This outermost layer of a transformer core's yoke carries 50 Hz flux at 1.65 T between three limb layers, each 80 mm wide and 5 mm thick, and may lose at most 1.45 W/kg. Measured from the middle limb's centre along the yoke's long axis, the outer limbs' 45° ends cross that axis at ±395 mm, closer together on the limbs' side, and the middle limb's 90° point reaches the axis at 0; in the finished core these joints are staggered in repeating sets of four, at −7.5, −2.5, +2.5 and +7.5 mm from those places. One face lies against a flat layer 95 mm wide and the other takes up to 35 kN from a clamp beam, all in oil at 95 °C; 4,000 are needed a year, a repairer must be able to take the layer out by hand, and no press tool may serve this width alone.

Flux at 50 Hz rules out a solid bar, so the layer is a packet of loose, coated sheets. Grain-oriented electrical steel, 0.30 mm thick, loses about 1.13 W/kg at 1.65 T when its rolling direction runs along the yoke. At 96% steel each sheet takes 0.3125 mm, so 16 sheets fill the 5 mm and make four whole sets of four for the staggered joints.

Each sheet is a trapezoid from 80 mm strip. The 45° ends cross the axis 790 mm apart, which gives a long edge of 870 mm and a short edge of 710 mm. A 90° notch in the short edge, 80 mm wide and 40 mm deep, takes the middle limb's point and leaves 40 mm unbroken behind it.

The long and short edges are the strip's slit edges; a V-die and angled shears that also cut other widths make the notch and the ends. There are no holes or bonds, but in the staggered joints the limbs' ends lie over parts of the sheets below, so these can't be lifted straight off. With the clamp beam off, a repairer draws them out flat by hand, away from the limbs, a set of four at a time. The clamp load is 35,000 / 61,600 = 0.57 MPa over the full face, and the wider layer supports all of it.

The part in FreeCAD (millimetres):

```python
"""Yoke packet 80. Like laminations, lying flat with their short edges to the front."""

from math import radians, tan

import FreeCAD as App
import Part
from FreeCAD import Vector

LIMB_PITCH = 395  # from the notch's tip to where each mitre crosses the long axis
MITRE = 45  # both ends, where the outer limbs butt
NOTCH = 90  # included angle of the V that takes the middle limb's point
SHEET = 0.3  # coated strip, rolled along the yoke
STACKING_FACTOR = 0.96  # share of steel in the pile
LAYER = SHEET / STACKING_FACTOR
SHEETS = {80: 16, 95: 20, 110: 20, 125: 20, 135: 24, 150: 20, 160: 24,
          170: 28, 180: 32, 190: 40, 200: 32, 205: 32, 210: 200}


def long_edge(width):
    return 2 * LIMB_PITCH + width / tan(radians(MITRE))


def notch_depth(width):
    """The notch ends on the long axis, so half of every sheet runs through behind it."""
    return width / 2


width = 80

depth = notch_depth(width)
half_mouth = depth * tan(radians(NOTCH / 2))
half_long = long_edge(width) / 2
half_short = half_long - width / tan(radians(MITRE))

outline = Part.makePolygon([
    Vector(-half_short, -width / 2, 0),
    Vector(-half_mouth, -depth, 0),
    Vector(0, 0, 0),
    Vector(half_mouth, -depth, 0),
    Vector(half_short, -width / 2, 0),
    Vector(half_long, width / 2, 0),
    Vector(-half_long, width / 2, 0),
    Vector(-half_short, -width / 2, 0),
])
packet = Part.Face(outline).extrude(Vector(0, 0, SHEETS[width] * LAYER))  # the sheets of one packet as one solid

result = packet
Part.show(result)
```
